A welded vacuum chamber stands on two supports above the floor of its cabinet, one near the front and one near the rear, turned to face each other. Design one part for both, 400 a year.

The chamber's foot bars lie 97 mm above the floor. Their M6 screws are put in from above, 145 mm either side of the chamber's centre line, when nobody can reach underneath any more. Under holes in the floor lie M6 threads at the same ±145 mm, but 36 mm further in towards the chamber's middle. Fan frames 38 mm high begin 15 mm inward of those threads. The fans blow up at the chamber, and some of that air should also get out to the front and rear.

The loaded chamber is estimated at 35 kg, and someone may press on its open door with 100 N. Opened square, the door has its handle 385 mm in front of the front stand's upper screws, and the rear stand's are 222 mm behind those, so the press loads the front stand with 100 × (385 + 222) / 222 = 273 N. Take all the weight on that stand too: 35 × 9.81 + 273 = 616 N. The chamber reaches about 50 °C.

The screws above and below are 36 mm apart in depth, which suits a Z: one flange out under the foot bar, one in on the floor. Each row of screws can then be driven from above, the lower one before the chamber goes in. The stand is laser-cut from 3 mm galvanised sheet, which needs no coating, and folded twice.

It is 97 mm high and 308 mm long. Both flanges reach 32 mm from the web's middle, with their holes at 18 mm. The lower one stops 1 mm short of the fans. The upper holes, 8.7 mm, take press-in nuts, as no spanner reaches them later.

With the load spread along the stand, the bends see 616 × 18 / (308 × 3² / 6) = 24 MPa. The web's bending changes sign at mid-height, so the three 40 mm air holes sit there.

The part in build123d (millimetres):

```python
"""Chamber stand."""

from build123d import *

BASE_Z = 80
RAIL_H = 35
SILL_Z = BASE_Z + RAIL_H
BEARER_XS = (62, 352, 525)
FLOOR_T = 2
FLOOR_Z = SILL_Z + FLOOR_T
DOOR_X = 207
DOOR_Z = 321
ROOM_H = 190
WALL = 6
BAR_L = 308
BAR_T = 6
BAR_BOLT_U = DOOR_X - BEARER_XS[0]
BAR_Z = DOOR_Z - ROOM_H / 2 - WALL - BAR_T
STAND_T, STAND_FLANGE, STAND_HOLE, STAND_H, STAND_EYE = 3, 32, 18, BAR_Z - FLOOR_Z, 40
CLEAR = {3: 3.4, 4: 4.5, 5: 5.5, 6: 6.6, 8: 9, 10: 10.5, 12: 12.5}
CLINCH = {3: (4.2, 6.3, 1.5), 4: (5.4, 7.9, 2), 5: (6.4, 8.7, 2), 6: (8.7, 11, 4)}
CUT = Mode.SUBTRACT


def plane_at(start, end, axis):
    low, high = sorted((start, end))
    return {"X": Plane.YZ.offset(low), "Y": Plane.XZ.offset(-high), "Z": Plane.XY.offset(low)}[axis]


def along(sketch, start, end, axis="Z", mode=Mode.ADD):
    plane = plane_at(start, end, axis)
    extrude(plane * sketch, amount=abs(end - start), dir=plane.z_dir, mode=mode)


def rod(d, start, end, at=((0, 0),), axis="Z", mode=Mode.ADD):
    with Locations(plane_at(start, end, axis)), Locations(*at):
        Cylinder(d / 2, abs(end - start), align=(Align.CENTER, Align.CENTER, Align.MIN), mode=mode)


def hole(d, start, end, at=((0, 0),), axis="Z"):
    rod(d, start, end, at, axis, CUT)


def folded(line, t, start, end, axis):
    """Sheet of thickness t along a middle line with square turns, bent to an inside radius of t."""
    points = [Vector(p) for p in line]
    normals = [(b - a).normalized().rotate(Axis.Z, 90) for a, b in zip(points, points[1:])]
    shifts = [normals[0], *(a + b for a, b in zip(normals, normals[1:])), normals[-1]]
    left, right = ([p + s * side * t / 2 for p, s in zip(points, shifts)] for side in (1, -1))
    with BuildSketch() as section:
        Polygon(*right, *left[::-1], align=None)
        for k in range(1, len(points) - 1):
            inside, outside = (left, right) if normals[k - 1].cross(normals[k]).Z > 0 else (right, left)
            fillet(section.vertices().sort_by_distance(inside[k])[0], t)
            fillet(section.vertices().sort_by_distance(outside[k])[0], 2 * t)
    along(section.sketch, start, end, axis)


def grid(pitch, columns, rows, centre=(0, 0), rise=None):
    return [(centre[0] + (i - (columns - 1) / 2) * pitch, centre[1] + (j - (rows - 1) / 2) * (rise or pitch)) for j in range(rows) for i in range(columns)]


def pair(u, v=0):
    return [(-u, v), (u, v)]


low, high = STAND_T / 2, STAND_H - STAND_T / 2
with BuildPart() as part:
    folded([(STAND_FLANGE, low), (0, low), (0, high), (-STAND_FLANGE, high)], STAND_T, -BAR_L / 2, BAR_L / 2, "X")
    hole(CLEAR[6], 0, STAND_T, pair(BAR_BOLT_U, STAND_HOLE))
    hole(CLINCH[6][0], STAND_H - STAND_T, STAND_H, pair(BAR_BOLT_U, -STAND_HOLE))
    hole(STAND_EYE, -STAND_T, STAND_T, grid(BAR_L / 3, 3, 1, (0, STAND_H / 2)), "Y")

result = part.part
```
